Among the short tools that fold into a handle is a file for wood, plastic and soft metal, whose end should also turn small screws made for a 0.4 x 2.5 mm blade. From its pivot, x to the tip, it turns on a 4.72 mm barrel in a space 2.1 mm wide. A spring-loaded lever locks it. With the file open, the lever's tooth stands at x -1.5 to 0.5 with its top at y -4.9, and its flanks widen away from the pivot by 2 and 5 degrees. The same tooth must press the file home when it is shut, and ride on the tang in between. Shut, the file rests on the lever's knuckle, a 1.9 mm radius about x 11.3, y 5.8 in the file's own x and y. A fingernail lifts it out from among its neighbours. It is carried wet, and 50,000 are needed a year.

A flat tool in a narrow slot is a blanking job: 2 mm strip of 420 stainless, with the teeth cut while soft, then hardened to 55 HRC. That is enough for the soft materials asked for.

Two sets of 20 cuts cross at 55 degrees each way. Each groove has one steep and one sloping flank, so the crossings leave points that lean toward the tip. The grooves are 0.68 mm deep and leave 1.3 mm of blade under them.

The tang is a 6 mm radius with a notch of the tooth's own form. Its floor lies 0.3 mm beyond the tooth, so the flanks wedge and take up play. On the opposite side a ramp lets the tooth press the file shut. The bore is honed to 4.76 mm for a close fit.

The end is 2.3 mm wide, with rounded corners, and ground to 0.4 mm thick for the screws, and a spur near the pivot catches the fingernail.

The part in CadQuery (millimetres):

```python
"""File."""

from math import atan2, degrees, radians, sin, tan
import cadquery as cq

TOOL_T = 2
TOOL_BORE = 3 / 16 * 25.4
TOOL_PIVOT, LEVER_PIN = (81.7, 1.3), (70.4, -4.5)
TOOL_R, FLAT, NOTCH_FLOOR, HEEL = 6, 4.9, -4.6, -7
SHUT_RAMP = [(4, FLAT), (0.2, 4.6), (-1.9, 5.35, 2), (-4, 5.35), (-4, 7), (4, 7)]  # the lock tooth presses a shut tool home on it
REST = 3.9  # the blunt land on which the shut file lies on the lever's knuckle
LAND = [(9.5, REST, 2), (8, FLAT, 2)]
SPUR = [(11.6, HEEL, 0.7), (8.1, -4.6, 1.5), (8.1, -3, 0.6)]
FILE = [*SPUR, (36, -1.6, 4), (40.9, -0.4, 0.4), (40.9, 1.9, 0.4), (13.2, 2.7, 0.8), (12.4, REST, 1), *LAND]
FILE_FIRST, FILE_PITCH, FILE_CUTS, FILE_ANGLE = 15, 1.1, 20, 55
FILE_FLANKS = (10, 50)  # a tooth's face and back, from upright; the cuts meet in points that lean toward the tip
FILE_DEPTH = FILE_PITCH * sin(radians(FILE_ANGLE)) / sum(tan(radians(flank)) for flank in FILE_FLANKS) + 0.02
FILE_TIP = (36.6, 40.9, 0.4)  # taper from, to, and thickness at the end, ISO 2380
TOOTH, TOOTH_TOP, TOOTH_TAPER = (9.8, 11.8), 0.9, (-2, 5)  # it wedges in the notch, clear of the floor


def outline(corners):
    """The closed wire through a list of corners (x, y, radius); the first corner is sharp."""
    points = [cq.Vector(*c[:2]) for c in corners]
    wire = cq.Workplane("XY").moveTo(*corners[0][:2])
    for k in range(1, len(corners)):
        point, radius = points[k], (*corners[k], 0)[2]
        if not radius:
            wire = wire.lineTo(point.x, point.y)
            continue
        before, after = (points[k - 1] - point).normalized(), (points[(k + 1) % len(points)] - point).normalized()
        half = before.getAngle(after) / 2
        reach, crown = radius / tan(half), radius / sin(half) - radius
        start, middle, end = point + before * reach, point + (before + after).normalized() * crown, point + after * reach
        wire = wire.lineTo(start.x, start.y).threePointArc((middle.x, middle.y), (end.x, end.y))
    return wire.close()


def bevel(end, z, angle):
    """What a wheel takes off: from the end inward, the metal's face rises from z at the angle (falls, if negative)."""
    rise = 2.2 if angle > 0 else -2.2
    width = min(rise / tan(radians(angle)), 15)
    wedge = [(end, z), (end - width, z + width * tan(radians(angle))), (end - width, z + 2 * rise), (end + 0.1, z + 2 * rise), (end + 0.1, z)]
    return cq.Workplane("XZ", origin=(0, 8, 0)).polyline(wedge).close().extrude(16)


def flank(side, y):
    """The x of the near (0) or far (1) flank of the lock tooth at height y."""
    return TOOTH[side] + (TOOTH_TOP - y) * tan(radians(TOOTH_TAPER[side]))


def tool_blank(shape, bore=TOOL_BORE):
    """A short tool's blank on the common tang: a ramp holds it shut, and a notch of the tooth's form locks it open."""
    dx, dy = TOOL_PIVOT[0] - LEVER_PIN[0], TOOL_PIVOT[1] - LEVER_PIN[1]
    notch = [(flank(side, y + dy) - dx, y, radius) for side, y, radius in ((0, HEEL, 0), (1, HEEL, 0), (1, NOTCH_FLOOR, 0.2), (0, NOTCH_FLOOR, 0.2))]
    return (
        cq.Workplane("XY")
        .circle(TOOL_R)
        .extrude(TOOL_T)
        .union(outline([(0, HEEL), *shape, (0, FLAT)]).extrude(TOOL_T))
        .cut(outline(notch).extrude(TOOL_T))
        .cut(outline(SHUT_RAMP).extrude(TOOL_T))
        .cut(cq.Workplane("XY").circle(bore / 2).extrude(TOOL_T))
    )


def tip_grind(start, end, thickness):
    """The two bevels of a screwdriver's tip: end, z and angle."""
    angle = degrees(atan2((TOOL_T - thickness) / 2, end - start))
    return [(end, (TOOL_T + side * thickness) / 2, side * angle) for side in (1, -1)]


face, back = (2 * FILE_DEPTH * tan(radians(angle)) for angle in FILE_FLANKS)
file = tool_blank(FILE)
for side in (1, -1):
    vee = (
        cq.Workplane("YZ", origin=(-4.5, 0, 0))
        .polyline([(0, -FILE_DEPTH), (side * face, FILE_DEPTH), (-side * back, FILE_DEPTH)])
        .close()
        .extrude(9)
        .rotate((0, 0, 0), (0, 0, 1), side * FILE_ANGLE)
    )
    cuts = [vee.val().moved(cq.Location((FILE_FIRST + k * FILE_PITCH, 0, TOOL_T))) for k in range(FILE_CUTS)]
    file = file.cut(cq.Workplane("XY").newObject(cuts))
for grind in tip_grind(*FILE_TIP):
    file = file.cut(bevel(*grind))

result = file
```
